A vertical vacuum pump has a clear oil sump hanging under its base plate. This part carries the pump on the bench and keeps the oil in sight. Depths are from the base plate's underside.
- Bench: 60 mm down, under four bought rubber feet, 10 mm across and 3 mm high.
- Base plate: 138 mm across, with a central boss 93.8 mm in diameter and 7 mm deep. It has four M4 threads on a 103 mm circle, at 45° to the front; the screw heads are 7 mm across.
- Sump and its fixings: within 93 mm diameter, reaching 50 mm down.
- Oil surface: 28 mm down, to be seen from the front.
- Load: the 9.9 kg pump, standing free.
- Foot within 160 mm diameter.
- Room air, with drips of water and oil.
- Yearly number: 600.

The stand carries 9.9 × 9.81 = 97 N and has to leave the sump visible. It is turned from 6061-T6 tube and milled for the window.

The wall is 3 mm thick, 118 mm outside and 112 mm inside. It runs right up to the base plate, so the weight goes down it and round the window, and the 4 mm lip inside takes the screws. The lip's 94 mm bore centres on the boss. The screw heads reach 55 mm from the axis, which leaves 1 mm to the wall.

One window, 86 × 32 mm, spans depths of 4.5 to 36.5 mm. It shows the oil surface and 8.5 mm below it. Its round ends suit a milling cutter.

A 3 mm wall cannot seat a 10 mm foot, so the bottom flares to a 140 mm plinth with a 13 mm wide underside. The feet stand on a 125 mm circle, which puts the tipping edge 62.5 × cos 45° = 44 mm from the axis.

CAD program (CadQuery, mm):

```python
"""Stand. z counts up from its underside, where the feet go; the base plate's underside is at z = 57. The front is -y."""

import cadquery as cq

OD, NECK_D, EDGE = 138, 118, 0.4
CLEAR = {3: 3.4, 4: 4.5, 5: 5.5, 6: 6.6}  # clearance holes
STAND_H, STAND_BORE, PLINTH_D, PLINTH_H, FLARE_H = 57, 112, 140, 8, 11.5
WINDOW_W, WINDOW_H, WINDOW_Z = 86, 32, 36.5
STAND_LIP, STAND_PCD = 4, 103
BOSS_D = 94

# Half section, with the outside corners chamfered
half = [
    (STAND_BORE / 2 + EDGE, 0),
    (PLINTH_D / 2 - EDGE, 0),
    (PLINTH_D / 2, EDGE),
    (PLINTH_D / 2, PLINTH_H),
    (NECK_D / 2, PLINTH_H + FLARE_H),
    (NECK_D / 2, STAND_H - EDGE),
    (NECK_D / 2 - EDGE, STAND_H),
    (BOSS_D / 2 + EDGE, STAND_H),
    (BOSS_D / 2, STAND_H - EDGE),
    (BOSS_D / 2, STAND_H - STAND_LIP + EDGE),
    (BOSS_D / 2 + EDGE, STAND_H - STAND_LIP),
    (STAND_BORE / 2, STAND_H - STAND_LIP),
    (STAND_BORE / 2, EDGE),
]
stand = cq.Workplane("XZ").polyline(half).close().revolve(360, (0, 0), (0, 1))

# Window, through the front wall only
window = (
    cq.Workplane("XZ")
    .center(0, WINDOW_Z)
    .slot2D(WINDOW_W, WINDOW_H)
    .extrude(OD)
)

# Screw holes in the lip
screws = (
    cq.Workplane("XY")
    .workplane(offset=STAND_H - STAND_LIP)
    .polarArray(STAND_PCD / 2, 45, 360, 4)
    .circle(CLEAR[4] / 2)
    .extrude(STAND_LIP)
)

result = stand.cut(window).cut(screws)
```
